A sealed steel hull has a large front hatch, and this part keeps water out between its flat lid and the hatch's rim.

Datum: the rim's rear edge, on the centreline.

- The rim is a flat frame of 30 mm bars, 727.5 mm long and 565 mm wide outside. The next hatch's seal begins 1 mm behind the datum and must not be touched.
- Twelve bosses, 14 mm across, stand 3.5 mm above the rim, and the lid is screwed down hard on them. They lie at 20, 366, 540 and 712 mm, each 267.5 mm to either side, and at 15 and 712.5 mm, each 89 mm to either side.
- The lid comes off for service and goes back on the same seal.
- IP65, outdoors.
- 100 a year.

The bosses set the squeezed height at 3.5 mm. Foam 5 mm thick is therefore pressed by 30%, the same at every screw however hard it is tightened. It must be closed-cell foam, such as EPDM: open-cell foam pressed so little soaks up water and lets it through.

The gasket is a single frame, 726.5 x 565 mm, so no joint can leak at a corner. It starts 1 mm in front of the datum to stay off the next seal. The band is 30 mm wide, like the rim.

The bosses pass through 14.2 mm holes. At least 6.9 mm of foam remains between a hole and the outer edge, so the seal runs unbroken round both sides of each screw.

It is cut flat from sheet. A die for a frame this large would not pay at 100 a year.

The model, in CadQuery:

```python
"""Front gasket. x runs forward, and the datum, the rim's rear edge, lies at x = 110; z = 0 is the rim's top face."""

import cadquery as cq

SIDES = (-1, 1)
RIM_BAR = (30, 5)
SLEEVE_PLAY = 0.2
SHEET = 2.5
NOSE_X = 840
HULL_Y = 285
WALL_Y = HULL_Y - SHEET
RIM_Y = WALL_Y - RIM_BAR[0] / 2
SEAM_X = 110
DECK_X = -766
RIM_CROSS_X = (DECK_X + 13, SEAM_X - 15, SEAM_X + 15, NOSE_X - SHEET - 15)
LID_T = 2
LID_GAP = 1
GASKET_T = 5
GASKET_W = 30
BOSS = (14, 28)
FRONT_LID = (SEAM_X + 1, NOSE_X + LID_GAP + LID_T)
FRONT_EYES = (130, 476, 822)
REAR_EYES = (-385, 90)
REAR_BOLT_X, FRONT_BOLT_X, CROSS_BOLT_Y = -745, 650, 89


def holes(body, d, places):
    """Holes right through, along z."""
    return body.faces(">Z").workplane(origin=(0, 0, 0)).pushPoints(places).hole(d)


BOSS_HOLE = BOSS[0] + SLEEVE_PLAY
LID_EYES = [(x, side * RIM_Y) for side in SIDES for x in (*REAR_EYES, *FRONT_EYES)]
SIDE_BOLTS = [(x, side * RIM_Y) for side in SIDES for x in (REAR_BOLT_X, FRONT_BOLT_X)]
CROSS_BOLTS = [(x, side * CROSS_BOLT_Y) for x in RIM_CROSS_X for side in SIDES]
LID_HOLES = LID_EYES + SIDE_BOLTS + CROSS_BOLTS
FRONT_LID_HOLES = [at for at in LID_HOLES if at[0] > SEAM_X]
rear = FRONT_LID[0]
front = NOSE_X - SHEET
places = FRONT_LID_HOLES

middle = ((rear + front) / 2, 0, 0)
opening = (
    cq.Workplane("XY", origin=middle)
    .rect(front - rear - 2 * GASKET_W, 2 * (WALL_Y - GASKET_W))
    .extrude(GASKET_T)
    .edges("|Z")
    .fillet(3)
)
frame = (
    cq.Workplane("XY", origin=middle)
    .rect(front - rear, 2 * WALL_Y)
    .extrude(GASKET_T)
    .edges("|Z")
    .fillet(3)
    .cut(opening)
)

result = holes(frame, BOSS_HOLE, places)
```
